This piece joins a drone's leg to its cross tube. Datum: the tube's axis, at the leg's station.

**Above:** it is the lower half of a clamp round a 22 mm tube. Two M3 screws come down from the upper half, 14.5 mm either side of the axis. The tube ends 11 mm outboard of the station.

**Below:** the leg hangs on a 5 mm shoulder screw, 26 mm under the axis and square to the tube, and splays outward by 16.5°. Its fork is 20 mm across and ends 7 mm above the screw in a 2 mm chamfer, with a slot 7.1 mm wide, whose floor lies 7 mm beyond the screw, square to the leg. That floor must seat on your piece without play.

**Loads:** 221 N upward at the foot, 87 mm outboard of the screw; or, when it slides on at normal weight, 18 N of drag along the skid, 316 mm below your clamp body.

Salt spray; 200 a year.

Clamp and hinge are one milled piece of aluminium 6061-T6, anodised. The outline is cut along the tube's axis, then the tongue's slanted end from the side.

The tongue is 7 mm thick, for the 7.1 mm slot. The lug is 18 mm wide, from 7 mm inboard to 11 mm outboard, flush with the tube's end. With the 16.5° slant, the seat then reaches 9.4 mm to either side of the leg's axis.

Landing makes 221 × 87 = 19 N m. Carried on half the seat, that is about 93 MPa at its edge, and about 51 MPa of bending in the tongue. Drag bends it the thin way: 18 × 316 / 147 = 39 MPa. Fillets of 2.6 mm ease the root.

Play would let the leg hammer, so the 5 mm hole is reamed together with the fork's while the two are clamped on the seat. They stay a pair. The bore is 22.1 mm to leave room for epoxy on the tube, as friction alone might let a dragging skid turn the leg.

CAD program (build123d, mm):

```python
"""Leg lug. The tube's axis is z, with the leg's station at z = 0, and +y is down.

The leg leans toward +z, which is outboard, and its fork seats on the tongue's slanted end.
"""

import math
from build123d import *

TUBE_D = 22
TUBE_R = TUBE_D / 2
GLUE_GAP = 0.1
LEAD_IN = 0.5
CLAMP_W = 36
CLAMP_SLIT = 0.25
CLAMP_BOLT = 14.5
CROSS_Z = -50
LEG_PIVOT_Z = -76
LEG_SPLAY = 16.5
LUG_W = 18
LUG_H = 15
TONGUE_T = 7
TONGUE_ROOT = 2.6
FORK_DEPTH = 7
LUG_INBOARD = 7  # of the leg's screw, so that the slanted seat reaches equally far to either side
LEG_SCREW = (5, 16, 4, 8, 9, 4)  # diameter and length of shoulder, thread and head
LUG_DROP = CROSS_Z - LEG_PIVOT_Z
UP = (Align.CENTER, Align.CENTER, Align.MIN)


def clamp_section(half, high, bore, gap, ear=None):
    """Half a split clamp. With ear, it is an arch between two ears of that height."""
    lip = math.sqrt(bore**2 - (gap + LEAD_IN) ** 2)
    with BuildSketch() as section:
        with Locations((0, gap)):
            Rectangle(2 * half, (ear or high) - gap, align=(Align.CENTER, Align.MIN))
        fillet(section.vertices().group_by(Axis.Y)[-1], 1)
        if ear:
            Circle(high)
            with Locations((0, gap)):
                Rectangle(2 * half, 2 * high, align=(Align.CENTER, Align.MAX), mode=Mode.SUBTRACT)
            fillet([v for v in section.vertices() if abs(v.Y - ear) < 1e-6 and abs(v.X) < high], 2.5)
        Circle(bore, mode=Mode.SUBTRACT)
        Polygon((-lip - LEAD_IN, gap), (lip + LEAD_IN, gap), (lip, gap + LEAD_IN), (-lip, gap + LEAD_IN), align=None, mode=Mode.SUBTRACT)
    return section.sketch


def lug_section():
    """The lower half of a leg's clamp, with the tongue for the leg."""
    half = clamp_section(CLAMP_W / 2, LUG_H, TUBE_R + GLUE_GAP / 2, CLAMP_SLIT)
    with BuildSketch() as section:
        add(half)
        with Locations((0, LUG_H)):
            Rectangle(TONGUE_T, LUG_DROP - LUG_H + FORK_DEPTH + 3, align=(Align.CENTER, Align.MIN))
        fillet([v for v in section.vertices() if abs(v.Y - LUG_H) < 1e-6 and abs(v.X) < TONGUE_T], TONGUE_ROOT)
    return section.sketch


LUG_END = Pos(0, LUG_DROP, 0) * Rot(LEG_SPLAY - 90, 0, 0) * Pos(0, 0, FORK_DEPTH)

section = lug_section()
with BuildPart() as lug:
    with BuildSketch(Plane.XY.offset(-LUG_INBOARD)):
        add(section)
    extrude(amount=LUG_W)
    with Locations(LUG_END):
        Box(CLAMP_W, CLAMP_W, CLAMP_W, align=UP, mode=Mode.SUBTRACT)
    with Locations(Plane.XZ):
        with GridLocations(2 * CLAMP_BOLT, 0, 2, 1):
            Hole(3 / 2)
    with Locations(Plane.YZ):
        with Locations((LUG_DROP, 0)):
            Hole(LEG_SCREW[0] / 2)

result = lug.part
```
